This is the first gear of a servo's reduction, fixed on the motor's plain 1.0 mm shaft. Take the motor's front face as zero, heights along the shaft.

It drives a brass wheel with 37 teeth, module 0.3, 20 degrees, profile shift -0.4, at a centre distance of 6.75 mm. The stage must reduce 4.625:1. The wheel's face lies between 1.15 and 1.85 mm. The motor's nose ends at 0.5 mm; a fixed hood round the pinion has a 3.6 mm bore and its ceiling at 2.6 mm.

The motor stalls at 2.75 mN m and runs up to 19,200 rpm in both directions, in grease. We build 50,000 servos a year with one of these in each.

The ratio gives 37 / 4.625 = 8 teeth, and the standard centre distance gives a shift of +0.4, opposite to the wheel's. The shift also lessens the undercut that 8 teeth would have. Tip diameter is 3.24 mm, which clears the hood by 0.18 mm all round.

The load is small: 2.75 mN m on a 1.2 mm pitch radius is 2.3 N. Brass carries that, and turns and hobs easily from bar.

The bore is 0.98 mm, a press fit on the shaft, so nothing else has to hold it. Between bore and tooth roots 0.45 mm of metal remains. I make the pinion 1.6 mm long, more than twice the wheel's face, for grip on the shaft. Placed from 0.7 to 2.3 mm, it overlaps the wheel on both sides and stays clear of nose and ceiling.

The part in CadQuery (millimetres):

```python
"""Motor pinion. Its end toward the motor lies on z = 0, which is 0.7 mm above the motor's front face."""

from math import acos, cos, pi, radians, sin, tan
import cadquery as cq


class Teeth:
    """Involute teeth; backlash is taken off each tooth's thickness."""

    def __init__(self, count, module, shift=0.0, angle=20, backlash=0.02):
        self.count = count
        self.module = module
        self.shift = shift
        self.angle = angle
        self.backlash = backlash

    @property
    def tip(self):
        return self.module * (self.count + 2 + 2 * self.shift)

    @property
    def root(self):
        return self.tip - 4.5 * self.module


MOTOR_PINION = Teeth(8, 0.3, 0.4, backlash=0.01)
BRASS_PRESS = 0.02  # the reamed bore is so much smaller than the motor's shaft
MOTOR_PINION_T = 1.6
MOTOR_SHAFT = 1.0


def polar(radius, angle):
    return radius * cos(angle), radius * sin(angle)


def toothed(teeth):
    """The outline of a gear, with a tooth on +x."""
    alpha = radians(teeth.angle)
    base, tip, root = teeth.module * teeth.count / 2 * cos(alpha), teeth.tip / 2, teeth.root / 2
    thickness = teeth.module * (pi / 2 + 2 * teeth.shift * tan(alpha)) - teeth.backlash
    start, step = max(base, root), 2 * pi / teeth.count

    def half(radius):
        pressure = acos(min(base / radius, 1))
        return thickness / (teeth.module * teeth.count) + tan(alpha) - alpha - tan(pressure) + pressure

    flank = [start + (tip - start) * part for part in (0, 0.12, 0.35, 0.65, 1)]
    outline = cq.Workplane("XY").moveTo(*polar(root, -half(start)))
    for k in range(teeth.count):
        mid = k * step
        if root < start:
            outline = outline.lineTo(*polar(start, mid - half(start)))
        outline = (
            outline.spline([polar(r, mid - half(r)) for r in flank[1:]], includeCurrent=True)
            .threePointArc(polar(tip, mid), polar(tip, mid + half(tip)))
            .spline([polar(r, mid + half(r)) for r in flank[-2::-1]], includeCurrent=True)
        )
        if root < start:
            outline = outline.lineTo(*polar(root, mid + half(start)))
        outline = outline.threePointArc(polar(root, mid + step / 2), polar(root, mid + step - half(start)))
    return outline.close()


result = (
    toothed(MOTOR_PINION)
    .extrude(MOTOR_PINION_T)
    .faces(">Z")
    .workplane(origin=(0, 0, 0))
    .hole(MOTOR_SHAFT - BRASS_PRESS)
)
```
